- Spreads the light of a small chip at the end of a toy quadcopter's arm, to be seen across a dim room.
- Measured along the light's axis from the motor's axis: chip face at 6.9 mm, end of the arm's spigot at 7.5 mm. The spigot's opening is 2.6 mm across.
- A cover goes over it: 5.6 mm bore, a lip with its inner face at 8.3 mm, a 4.8 mm opening in the lip, and an outer end at 9.1 mm.
- The lens is dropped into the cover from behind, and the two are then pushed onto the arm together.
- No load but knocks from outside in a fall.
- Annual quantity 800,000.

Spigot and lip leave a gap of 0.8 mm, so a flange 0.7 mm thick is enough to hold the lens. At 5.4 mm across it has 0.1 mm a side in the bore and can't pass the 4.8 mm opening.

The front is 4.6 mm across and ends flush with the cover at 9.1 mm, so it offers no edge to catch. Its rim is slightly rounded.

Translucent polystyrene scatters the light of the chip, so the whole front glows where a clear lens would show a bright dot. It moulds easily in so small a piece. A dish 0.5 mm deep in the back keeps the middle at 1.1 mm.

The model, in CadQuery:

```python
"""Light lens."""

import cadquery as cq

PLAY = 0.1  # a side, between moulded pieces
SLEEVE_END = 9.1
LENS_D = 4.8
SPIGOT_D, SPIGOT_END, LENS_FLANGE = 5.5, 7.5, 0.7
SLEEVE_BORE = SPIGOT_D + PLAY

flange, r, shoulder = SLEEVE_BORE / 2 - PLAY, LENS_D / 2 - PLAY, SPIGOT_END + LENS_FLANGE
lens = (
    cq.Workplane("XZ")
    .polyline([
        (SPIGOT_END, flange),
        (shoulder, flange),
        (shoulder, r),
        (SLEEVE_END, r - 0.02),
        (SLEEVE_END, 0),
        (SPIGOT_END + 0.5, 0),
        (SPIGOT_END + 0.5, 1.2),
        (SPIGOT_END, 1.5),
    ])
    .close()
    .revolve(360, (0, 0, 0), (1, 0, 0))
    .faces(">X")
    .edges("%CIRCLE")
    .fillet(0.15)
)

result = lens
```
